- Carries the two toothed jaws that anchor the cable in a plug's grip. 200,000 a year, one per plug.
- Datum: the plane of the jaws' pivots, across the cable's axis.
- Pivots: 3 × 32 mm dowels, 16 mm above and below the axis, slipped in from the side. The jaws are 26 mm wide. Empty, they must stop when their teeth reach 15.3 mm behind.
- Load: 80 N of cable pull, rearward. Each pivot is also pushed outward: (650 N mm + 40 N × 10 mm) / 9.5 mm = 110 N from the cable, and 650 / 17 = 38 N from its spring.
- Jaw springs: 1.7 mm wire legs reach 19 mm behind, 11.2 mm from the axis in height and 9.7 mm sideways (upper left, lower right, seen from the cable). They press inward.
- Grip: four ribs, 1.8 mm thick, start 16.5 mm behind, 5.5 mm above and below the axis, 12.5 mm out sideways. They take the pull and any twist. Four more, 16 mm above and below the axis and 16.5 mm out sideways, pass the dowels' ends and keep them in.
- Ahead, a 36.6 mm journal turns from 15 to 12 mm, its cranks reaching to 6 mm.
- Cables up to 17 mm need guiding.

The cable's pull arrives at two dowels, so the cage is built round two cheeks that hold their ends. At the pivots the cheeks are 2.3 mm thick. Each takes about √(148² + 40²) / 2 = 77 N on 3 × 2.3 mm, or 11 MPa. The holes are 3.1 mm, so the dowels slip in.

The cheeks run back to four notches for the grip's ribs. A pull of 80 N bears there on 4 × 1.8 × 2.9 mm: 3.8 MPa.

A 3.6 mm back wall joins the cheeks. Its front face stands 15.3 mm behind the pivots and stops the last tooth. Its 17.6 mm hole guides the cable. Notches in its upper and lower edges seat the spring legs and are open outward, so each spring can be pressed in after its jaw.

The front ring has a 37 mm bore for the journal. The bore continues 0.5 mm past the cranks, so they turn freely between the cheeks.

The springs load the cage all the time, hence stiff PA6-GF30. It is injection moulded, and only the pivot holes need side pins.

The model, in CadQuery:

```python
"""Jaw cage. Two cheeks for the jaws' pivots, between the journal's bearing ring and a wall that guides the cable.
x runs rearward along the cable's axis from the plug's mouth; the pivots' plane is at x = 114."""

import cadquery as cq
from math import acos, cos, degrees, radians, sin, tan

PLAY = 0.2
JOURNAL_X = 99
SLEEVE_END = 102
JOURNAL_R = 18.3
CRANK_END = 108
JAW_X = 114
JAW_Z = 16
PIVOT_D = 3
MODULE, BACKLASH = 1.6, 0.2
TOOTH = 180 * MODULE / JAW_Z  # degrees from tooth to tooth
COIL_WIRE = 1.7
COIL_D = 9.7
COIL_TURNS = 10.75
COIL_PITCH = 1.8
COIL_Y = COIL_TURNS * COIL_PITCH / 2
COIL_R = (COIL_D + COIL_WIRE) / 2
CAGE_R, CHEEK_Y, CHEEK_T, WALL_Z, WALL_T, GUIDE_R, SEAT_X, SEAT_Z = 19.7, 13.2, 2.4, 12, 3.6, 8.8, 130.5, 5.5
CAGE_BORE = [(JOURNAL_X + PLAY, JOURNAL_R + 0.25), (CRANK_END + 0.5, JOURNAL_R + 0.15)]


def across(x):
    return cq.Workplane("YZ", origin=(x, 0, 0))


def turned(profile):
    """Revolves (x, radius) corners about the plug's axis."""
    return cq.Workplane("XZ").polyline(profile).close().revolve(360, (0, 0), (1, 0))


def outline(x, corners):
    """A wire across the axis from the (y, z) corners of one side, mirrored to the other."""
    corners = corners + [(-y, z) for y, z in reversed(corners)]
    return cq.Wire.makePolygon([cq.Vector(x, y, z) for y, z in corners], close=True)


def flank(r):
    """Half the angle of an involute tooth at radius r."""
    involute = lambda a: degrees(tan(a) - a)
    return TOOTH / 4 - degrees(BACKLASH / 4 / JAW_Z) + involute(radians(20)) - involute(acos(min(1, JAW_Z * cos(radians(20)) / r)))


def on_jaw(r, angle):
    """A place on the closed upper jaw, from its pivot. Angles count forward from the cable's side."""
    return cq.Vector(-r * sin(radians(angle)), -r * cos(radians(angle)))


TEETH = {1: [TOOTH * (-0.25 - k) for k in range(4)], -1: [TOOTH * (-0.75 - k) for k in range(3)]}  # half a tooth apart, so that like jaws mesh
WALL_X = JAW_X + on_jaw(JAW_Z + MODULE, TEETH[1][-1] - flank(JAW_Z + MODULE)).x  # the empty clamp stops with its last tooth on the cage


def cage_rooms():
    """Between the cheeks: the middle draws forward, the channels above and below it rearward."""
    rooms = [(-WALL_Z, WALL_Z, [(SLEEVE_END, CHEEK_Y + 0.3), (WALL_X, CHEEK_Y)])]
    rooms += [(s * WALL_Z, s * 22, [(SLEEVE_END, CHEEK_Y - 0.05), (WALL_X + WALL_T + 1, CHEEK_Y + 0.25)]) for s in (1, -1)]
    return [cq.Solid.makeLoft([outline(x, [(y, z0), (y, z1)]) for x, y in rows]) for z0, z1, rows in rooms]


front_x, end_x = JOURNAL_X + PLAY, WALL_X + WALL_T
part = turned([(front_x, 0), (SLEEVE_END, 0), (SLEEVE_END, CAGE_R), (front_x, CAGE_R)])

cheeks = [(front_x, 18.5), (JAW_X + 3, 18), (end_x, 13.5)]
sections = []
for x, z in cheeks:
    y = CHEEK_Y + CHEEK_T - (x - JAW_X) / 80
    sections.append(outline(x, [(CHEEK_Y - 1, -z - 2.5), (y, -z), (y, z), (CHEEK_Y - 1, z + 2.5)]))
part = part.union(cq.Workplane(obj=cq.Solid.makeLoft(sections, True)))

for room in cage_rooms():
    part = part.cut(cq.Workplane(obj=room))
part = part.cut(turned([(front_x, 0), *CAGE_BORE, (CAGE_BORE[1][0], 0)]))
part = part.cut(across(WALL_X).circle(GUIDE_R).extrude(WALL_T))

# seats for the springs' long legs
seat_z = JAW_Z - COIL_R + 3 / 2
part = part.cut(
    across(WALL_X)
    .pushPoints([(-COIL_Y, seat_z), (COIL_Y, -seat_z)])
    .rect(COIL_WIRE + 0.5, 3)
    .extrude(WALL_T)
)

# notches for the grip's ribs
part = part.cut(across(SEAT_X).rarray(30.6, 2 * SEAT_Z, 2, 2).rect(6, 2.1).extrude(4))

# the pivots slip in, and the grip's ribs keep them there
part = part.cut(
    cq.Workplane("XZ")
    .pushPoints([(JAW_X, JAW_Z), (JAW_X, -JAW_Z)])
    .circle((PIVOT_D + 0.1) / 2)
    .extrude(20, both=True)
)

result = part
```
